Four parcel cells of a delivery robot stand two high on either side of a middle column, and this is the wall between a cell and that column. From the column's middle plane and the cell's mid-height, its cell side lies 31 mm out, the shelves are 130.8 mm apart, and the space runs from 276 mm beyond the robot's lengthwise centre line to 284 mm toward the door; in the column a lock 16 mm thick is held by M4 screws 226 mm toward the door and 18 mm above and below. The cells are built upward, each wall being fixed to its shelf from above before the next shelf goes on; a 7.5 kg parcel in the cell above may press down on the wall with 370 N at a kerb lip, and 240 are needed a year.

The load is small: pressed from above, a sheet 555 x 0.91 mm and 131 mm high buckles only at about π² x 70,000 x 34.9 / 130.8² = 1.4 kN, against 370 N. Thin 5052 sheet is therefore enough, laser-cut and bent to a channel. Its 20 mm flanges turn into the column, so the parcel meets a flat side.

Each flange takes three rivets. From above, the rivet gun would hit the upper flange before it reached the lower one. The rivets of the two flanges are therefore staggered, and opposite each rivet the other flange has a notch 24 mm wide for the gun's nose. The notch leaves 4.5 mm of flange, so the bend stays whole.

Both flanges have notches because the same piece, turned over, serves the cells on the other side of the column. Two 4.5 mm holes take the lock's screws.

The part in CadQuery (millimetres):

```python
"""Inner wall."""

import cadquery as cq

T_LINING = 0.91
T_THIN = 1.21
T_SHEET = 2.28
T_HEAVY = 4.76
WALL = 4
CLEAR = {3: 3.4, 4: 4.5, 5: 5.5, 6: 6.6, 8: 9}  # ISO 273 clearance holes
HALF_W = 300
DOOR_PITCH = 132
RIVET_HOLE = 3.2
BOTH = (1, -1)

LINER_FACE = HALF_W - WALL
GASKET_GAP = 4.2
LINER_BACK = LINER_FACE - T_HEAVY
FACE_X = LINER_BACK - GASKET_GAP
BACK_X = -276
SHELF_FRONT = FACE_X - T_SHEET
CELL_Y = (31, 262)
WALL_FLANGE = 20
WALL_H = DOOR_PITCH - T_THIN
RIVET_X = {1: (-220, 0, 196), -1: (-190, -30, 140)}
RIVET_Y = (CELL_Y[0] - 15, CELL_Y[1] + 15)
GUN_NOTCH = 24  # the rivet gun's nose passes one flange here, to reach the other
LATCH_HOLES = [(226, k * 18) for k in BOTH]


def channel_block(depth, height, r):
    """A block from the flange tips towards the web, with its web corners rounded."""
    start, end = BACK_X + 3, SHELF_FRONT - 3
    return (
        cq.Workplane("XY")
        .box(end - start, depth, height, centered=(False, False, True))
        .translate((start, tip, 0))
        .edges("|X and >Y")
        .fillet(r)
    )


half, tip = WALL_H / 2, CELL_Y[0] - WALL_FLANGE

wall = channel_block(WALL_FLANGE, WALL_H, 2 * T_LINING).cut(
    channel_block(WALL_FLANGE - T_LINING, WALL_H - 2 * T_LINING, T_LINING)
)

for k in BOTH:
    rivets = (
        cq.Workplane("XY", origin=(0, 0, k * half))
        .pushPoints([(x, RIVET_Y[0]) for x in RIVET_X[k]])
        .circle(RIVET_HOLE / 2)
        .extrude(-k * T_LINING)
    )
    notches = (
        cq.Workplane("XY", origin=(0, 0, k * half - T_LINING))
        .pushPoints([(x, tip) for x in RIVET_X[-k]])
        .rect(GUN_NOTCH, 2 * (WALL_FLANGE - 4.5))
        .extrude(2 * T_LINING)
        .edges("|Z")
        .fillet(4)
    )
    wall = wall.cut(rivets).cut(notches)

latch_holes = (
    cq.Workplane("XZ", origin=(0, CELL_Y[0], 0))
    .pushPoints(LATCH_HOLES)
    .circle(CLEAR[4] / 2)
    .extrude(T_LINING)
)

result = wall.cut(latch_holes)
```
